A small camera quadcopter needs a cover over its boards. Dimensions in mm: x to the tail, y right, z up from the floor, origin at mid-body.

- Sits on the belly shell at z 6.8, outline 48 × 36, corners cut 3.8 × 3.8. Four lugs there, bored 1.6, end at z 9.9 at (±15.5, ±15.5); 1.4 mm screws reach 4 above them.
- Side panels close the body from y ±18.
- Two translucent bands lie flush along the upper edges, |y| 14.2 to 18, 1.45 deep, legs down to z 10.5. Pegs 1.6 in diameter at (±5.5, ±15.6); light from the boards must reach them at (±10, ±15.3).
- Lens bezel: 8 mm neck through the nose, axis z 10.8.
- Tail door: needs an opening 26 wide up to z 18.9; its latch catches the upper edge. A fingertip must reach a card at y −4, z 18.
- Boards and plugs reach z 22; the upper board alone gives off 1.6 W.
- Goes on from above, after the boards, the camera with its bezel and the side panels. 50,000 a year.

The shell is lowered over the lens bezel, so the lens hole is a keyhole open below. The door opening is open below too. Both widen downward and come off the mould without slides. The long sides are left open because the panels close them.

I mould it in ABS with a 1 mm roof, arched to a crown at z 25.6, which clears the plugs at z 22. The upper edges are chamfered and stepped back 1.45 mm to seat the bands. Holes of 1.7 mm take their pegs, and 4 × 1.6 mm windows let the lights through.

Four 3.2 mm bosses hang from the roof to z 9.9. Their 1.1 mm pilots are 4.7 mm deep, 0.7 mm more than the screws reach. A 10 mm wide scoop above the door opening gives the fingertip room, and two notches in the tail edge let warm air out.

The part in CadQuery (millimetres):

```python
"""Top shell."""

from math import radians, tan
import cadquery as cq

WALL = 1
DRAFT = 1  # outer walls
FINE_DRAFT = 0.6  # ribs, bosses and deep walls
PLAY = 0.1
PILOT_D = 1.1
BOSS_D = 3.2
SHORT_SCREW = 5
PILOT_SPARE = 0.7
BODY_X = 24  # half length
TOP_Y = 14.2  # half width of the arched top
BODY_Y = 18  # half width over the chamfers
CHAMFER_X, CHAMFER_Z = 3.8, 2.9  # how far the chamfers fall back at the ends and on top
SEAM_Z = 6.8
CROWN_Z = 25.6
ARCH_R = 66
NOSE_R = 3
CHAMFER_R = 1.2
NOTCH_X, NOTCH_Y, NOTCH_W = 21.3, 4.8, 1.8  # the two notches in the tail edge
ROOM_Y = 12.2  # where the inner chamfers begin
SHELL_SCREW_X = 15.5
SHELL_SCREW_Y = 15.5
BAND_Z = 10.5  # foot of the legs
BAND_DEPTH = 1.45  # measured level on the legs and plumb on top; 1 and 1.15 across the chamfers
BAND_PEG_X = 5.5
BAND_PEG_Y = 15.6
BAND_PEG_D = 1.6
LIGHT_X, LIGHT_Y, LIGHT_L, LIGHT_W = 10, 15.3, 4, 1.6  # windows under the bands
LENS_Z = 10.8
BEZEL_NECK_D = 8
BEZEL_NECK_L = 1.2
CAMERA_L = 3.4
CAMERA_RIB = 1
CAMERA_X = -BODY_X + BEZEL_NECK_L + WALL  # front face of the camera's lens holder
CELL_L = 36
CELL_W = 25
FOAM_FITTED = 1.1
BAY_Y = CELL_W / 2 + 0.5
BAY_X = CAMERA_X + CAMERA_L + CAMERA_RIB + PLAY + WALL  # inner face of the battery bay's front wall, in the belly shell
CELL_X = BAY_X + FOAM_FITTED
POUCH_END = CELL_X + CELL_L
DOOR_TOP = 18.9
SCOOP_W, SCOOP_TOP = 10, 20.3  # room for a fingertip at the card
ARM_Z = 9.9
CARD_Y = -4.5
CARD_ASIDE = 0.4


def lean(height, angle=FINE_DRAFT):
    return height * tan(radians(angle))


def level(z):
    return cq.Workplane("XY", origin=(0, 0, z))


def arch(y, half, crown, corner, base=SEAM_Z):
    """The body's section at y: two drafted ends under an arch."""
    foot, head = half - lean(base - SEAM_Z, DRAFT), half - lean(crown + 1 - SEAM_Z, DRAFT)
    ends = [(-foot, base), (foot, base), (head, crown + 1), (-head, crown + 1), (-foot, base)]
    return (
        cq.Sketch()
        .push([(0, CROWN_Z - ARCH_R)])
        .circle(ARCH_R - CROWN_Z + crown)
        .reset()
        .polygon(ends, mode="i")
        .reset()
        .vertices(">Y")
        .fillet(corner)
        .reset()
        .moved(cq.Location(cq.Vector(0, 0, -y)))
    )


def chamfer_section(y, depth=0, base=SEAM_Z):
    """The section of the chamfer at y, that far under its face."""
    run = (abs(y) - TOP_Y) / (BODY_Y - TOP_Y)
    corner = max(NOSE_R + run * (CHAMFER_R - NOSE_R) - depth / 4, 0.4)
    return arch(y, BODY_X - run * CHAMFER_X - depth, CROWN_Z - run * CHAMFER_Z - depth, corner, base)


def loft_sections(sections):
    return cq.Workplane("XZ").placeSketch(*sections).loft(ruled=True)


def side_strip(inner, outer, base):
    """A strip across the body between two values of y, both leaning inward."""
    tilt = lean(CROWN_Z + 2 - base)
    return (
        cq.Workplane("YZ")
        .polyline([
            (inner, base),
            (outer, base),
            (outer - tilt, CROWN_Z + 2),
            (inner - tilt * (1 if inner > 0 else -1), CROWN_Z + 2),
        ])
        .close()
        .extrude(BODY_X + 1, both=True)
    )


def opening(x, half, top, depth):
    return (
        cq.Workplane("YZ", origin=(x, 0, 0))
        .polyline([(-half - lean(top - 5), 5), (half + lean(top - 5), 5), (half, top), (-half, top)])
        .close()
        .extrude(depth)
    )


shell = loft_sections([chamfer_section(y) for y in (-BODY_Y, -TOP_Y, TOP_Y, BODY_Y)])

# for the light bands
seat = side_strip(TOP_Y, BODY_Y + 1, BAND_Z).cut(
    loft_sections([chamfer_section(y, BAND_DEPTH) for y in (TOP_Y - 1, BODY_Y + 0.5)])
)
shell = shell.cut(seat).cut(seat.mirror("XZ"))

# the room, round four screw bosses
bosses = (
    level(ARM_Z)
    .rarray(2 * SHELL_SCREW_X, 2 * SHELL_SCREW_Y, 2, 2)
    .circle(BOSS_D / 2)
    .extrude(CROWN_Z - ARM_Z, taper=-FINE_DRAFT)
)
room = loft_sections([
    chamfer_section(-BODY_Y, 2 * BAND_DEPTH, SEAM_Z - 1),
    arch(-ROOM_Y, BODY_X - WALL, CROWN_Z - WALL, NOSE_R - WALL, SEAM_Z - 1),
    arch(ROOM_Y, BODY_X - WALL, CROWN_Z - WALL, NOSE_R - WALL, SEAM_Z - 1),
    chamfer_section(BODY_Y, 2 * BAND_DEPTH, SEAM_Z - 1),
])
shell = shell.cut(room.cut(bosses))
shell = shell.intersect(side_strip(-BODY_Y + 0.02, BODY_Y - 0.02, SEAM_Z))

pilots = (
    level(ARM_Z)
    .rarray(2 * SHELL_SCREW_X, 2 * SHELL_SCREW_Y, 2, 2)
    .circle(PILOT_D / 2)
    .extrude(SHORT_SCREW - WALL + PILOT_SPARE)
)
shell = shell.cut(pilots)

scoop = (
    cq.Workplane("YZ", origin=(POUCH_END, CARD_Y + CARD_ASIDE, SCOOP_TOP - 2))
    .rect(SCOOP_W, 4)
    .extrude(5)
    .edges("|X")
    .fillet(1)
)
shell = shell.cut(opening(POUCH_END, BAY_Y, DOOR_TOP, 5).union(scoop))

lens_r = BEZEL_NECK_D / 2 + PLAY / 2
lens = cq.Workplane("YZ", origin=(CAMERA_X, 0, LENS_Z)).circle(lens_r).extrude(-5)
shell = shell.cut(opening(CAMERA_X, lens_r, LENS_Z, -5).union(lens))

notch = (
    cq.Workplane("XY", origin=(NOTCH_X + 2, NOTCH_Y, DOOR_TOP - 1))
    .rect(4, NOTCH_W)
    .workplane(offset=6)
    .rect(4 + 2 * lean(6, DRAFT), NOTCH_W + 2 * lean(6, DRAFT))
    .loft(ruled=True)
)
shell = shell.cut(notch).cut(notch.mirror("XZ"))

lights = (
    level(DOOR_TOP)
    .rarray(2 * LIGHT_X, 2 * LIGHT_Y, 2, 2)
    .rect(LIGHT_L, LIGHT_W)
    .extrude(7)
    .edges("|Z")
    .fillet(0.5)
)
pegs = (
    level(DOOR_TOP)
    .rarray(2 * BAND_PEG_X, 2 * BAND_PEG_Y, 2, 2)
    .circle((BAND_PEG_D + PLAY) / 2)
    .extrude(7)
)
result = shell.cut(lights).cut(pegs)
```
